A robot's wheel arm springs on a bought rubber torsion unit. This part ties together everything that turns with the arm.

Threaded on it, from the inboard end, are:
- the arm's root, 52 mm wide
- a bearing ring, 12 mm
- a stop plate, 16 mm
- a bearing ring, 12 mm
- the rubber unit's core, 104 mm
- a bearing ring, 12 mm

All have square holes of 30.1 mm. A washer at each end, held by an M12 screw, must clamp the row tight.

The wheel's load acts in the plane of the core's middle. When the wheel lands, 1.7 kN on an arm of 461 mm is caught by the stop plate. Splashed by mud. 160 a year.

Landing twists the shaft between root and stop plate with 1.7 kN × 0.461 m = 784 N m. On a 30 mm square that is 140 MPa of shear. The wheel's plane lies 92 mm from the root's face, which adds 156 N m of bending, at most 49 MPa across the corners.

Together they equal about 247 MPa in tension. Ordinary 6061 yields near 240, so I use 7075-T6, at about twice that.

The row is 208 mm long and the shaft 207. It ends 0.5 mm short at each side, so the screws clamp the row and never bottom on the shaft. Both ends have M12 threads 25 mm deep.

Drawn square bar needs only sawing, drilling and tapping. The flats carry the torque, with no keys or splines to cut. The shaft is hard anodised.

The model, in CadQuery:

```python
"""Square shaft. z points outboard, from the middle of the rubber unit's core."""

import math
import cadquery as cq

PITCH = {12: 1.75}


def tan(degrees):
    return math.tan(math.radians(degrees))


def blind_tap(d, depth):
    """A cutter going up from the origin. A blind thread has two pitches of core hole and the drill's point under it."""
    r, pitch = d / 2, PITCH[d]
    core, floor = r - pitch / 2, depth + 2 * pitch
    profile = [(0, 0), (r, 0), (r, depth), (core, depth), (core, floor), (0, floor + core / tan(59))]
    return cq.Workplane("XZ").polyline(profile).close().revolve(360, (0, 0, 0), (0, 1, 0))


CORE_L = 104
SQUARE = 30
JOURNAL_L = 12
STOP_T = 16
STOP_FACE, ROOT_W = -CORE_L / 2 - JOURNAL_L - STOP_T, 52
ROOT_FACE = STOP_FACE - JOURNAL_L
ROOT_END = ROOT_FACE - ROOT_W
SHAFT_START, SHAFT_END = ROOT_END + 0.5, CORE_L / 2 + JOURNAL_L - 0.5

shaft_hole = blind_tap(12, 25)

shaft = (
    cq.Workplane("XY", origin=(0, 0, SHAFT_START))
    .rect(SQUARE, SQUARE)
    .extrude(SHAFT_END - SHAFT_START)
    .cut(shaft_hole.rotate((0, 0, 0), (1, 0, 0), 180).translate((0, 0, SHAFT_END)))
    .cut(shaft_hole.translate((0, 0, SHAFT_START)))
)

result = shaft
```
